- Links an upright post to a bent rod that carries a solder nozzle, so that a fitter can aim the nozzle and then lock it.
- Post: 4.96 mm spigot, 10 mm long, above an 8 mm shoulder. The block rests on that shoulder, and swings about the post.
- Rod: 4 mm, upright, parallel to the post and 6.5 mm from it. It must slide for height and turn.
- Each of the two must lock separately, with a hex key from the same side.
- The wire's push can turn the block about the post with up to 0.2 N·m.
- Flux vapour, close to a hot iron.
- 150 a year.

Two parallel holes and two locks are all that is needed, so this is a plain block: 12 × 16 × 11 mm, squared from 6061-T6 bar and drilled from two sides. Black anodising protects it from flux.

The post's hole is reamed to 5 mm, since the aim depends on it. The rod's is drilled to 4.05 mm. At 6.5 mm between centres, 2 mm of metal is left between them. The height of 11 mm covers the whole spigot, and gives the rod a long grip.

Each hole has an M3 set screw at mid-height, both from one face. The fitter can free the rod for height without losing the swing, or the other way round.

At the post, 0.2 N·m on a 2.5 mm radius asks for 80 N of friction. The screw's tip and the opposite wall share it, so at a friction of 0.15 the screw must press with about 270 N. An M3 screw gives that easily.

The part in FreeCAD (millimetres):

```python
"""Swivel block, drawn in its place on the soldering head: the post's axis stands at x = -8, y = -15, and its shoulder at z = 163."""

import FreeCAD as App
import Part
from FreeCAD import Vector

X = Vector(1, 0, 0)
Z = Vector(0, 0, 1)


def at_x(x, spots):
    return [Vector(x, y, z) for y, z in spots]


def at_z(z, spots):
    return [Vector(x, y, z) for x, y in spots]


POST_AT = (-8, -15)
SWIVEL = ((-14, -2), (-26, -10), (163, 174))
ARM_AT = (-8, -21.5)
# diameter, mouths, way out, depth
SWIVEL_BLOCK_HOLES = [
    (5, at_z(174, [POST_AT]), Z, 11),
    (4.05, at_z(174, [ARM_AT]), Z, 11),
    (3, at_x(-2, [(POST_AT[1], 168.5), (ARM_AT[1], 168.5)]), X, 4),
]


def block(box):
    (x0, x1), (y0, y1), (z0, z1) = box
    return Part.makeBox(x1 - x0, y1 - y0, z1 - z0, Vector(x0, y0, z0))


def drill(solid, rows):
    """Threads are plain at the major diameter; each hole runs 1 mm past both ends."""
    tools = [
        Part.makeCylinder(d / 2, depth + 2, p + out, out * -1)
        for d, points, out, depth in rows
        for p in points
    ]
    for tool in tools:
        solid = solid.cut(tool)
    return solid


box = SWIVEL
holes = SWIVEL_BLOCK_HOLES

piece = drill(block(box), holes)

result = piece.removeSplitter()
Part.show(result)
```
